Listening for a pinger works best ahead of a vehicle's own hull. This arm carries a pair of hydrophones out there. Distances are along the hull from its front screw.

- Hull: two M4 threads, at 0 and 45 mm aft. The arm's axis lies 21 mm off the hull's skin, on a grooved saddle made to suit it.
- Front: a clamp for the hydrophones slips over the last 12 mm, is glued there so that it can't turn, and is held by one M4 screw along the arm. The arm ends 90 mm ahead; the hydrophones' tips reach 142 mm ahead.
- Rear: the two leads are tied to the arm 110 mm aft.
- Worst load: the vehicle's full thrust ahead, 76 N, at the hydrophones' tips, from any direction.
- Pool water. Four a year.

A straight arm with one load case needs no more than a bar: 14 mm of 6061, sawn to 213 mm and anodised. That reaches the clamp in front and ends 13 mm behind the lead's tie.

The weak spot is the front screw's hole, 142 mm from the tips. There 76 N makes 10.8 N m. With the 4.5 mm hole and the screw's seat taken out, the section modulus falls from 269 to about 126 mm³, so the stress is 86 MPa, less than a third of yield.

On a round bar a screw head would bear on a line, so each hole gets a flat seat, 7.6 mm across and 1.2 mm deep. The front end is tapped M4, 10 mm deep, for the clamp's screw. The mill cuts both seats, and a jig guides the end hole.

CAD program (CadQuery, mm):

```python
"""Boom. x runs aft, with the front screw at x = 20; z points away from the hull."""

import cadquery as cq

PITCH = {2.5: 0.45, 3: 0.5, 4: 0.7}
CLEAR = {2.5: 2.9, 3: 3.4, 4: 4.5}
COUNTERBORE = {3: 6.2, 4: 7.6}
BOOM_D = 14
BOOM_X = (-70, 143)
BOOM_SCREW_X, BOOM_SINK, BOOM_TAP = (20, 65), 1.2, (10.2, 12)

BOOM_END = cq.Plane(origin=(BOOM_X[0], 0, 0), xDir=(0, 1, 0), normal=(-1, 0, 0))

boom = (
    cq.Workplane("YZ", origin=(BOOM_X[0], 0, 0))
    .circle(BOOM_D / 2)
    .extrude(BOOM_X[1] - BOOM_X[0])
    .copyWorkplane(cq.Workplane("XY", origin=(0, 0, BOOM_D)))
    .pushPoints([(x, 0) for x in BOOM_SCREW_X])
    .cboreHole(CLEAR[4], COUNTERBORE[4], BOOM_D / 2 + BOOM_SINK)
    .copyWorkplane(cq.Workplane(BOOM_END))
    .pushPoints([(0, 0)])
    .hole(4, BOOM_TAP[0])
    .pushPoints([(0, 0)])
    .hole(4 - PITCH[4], BOOM_TAP[1])
)

result = boom
```
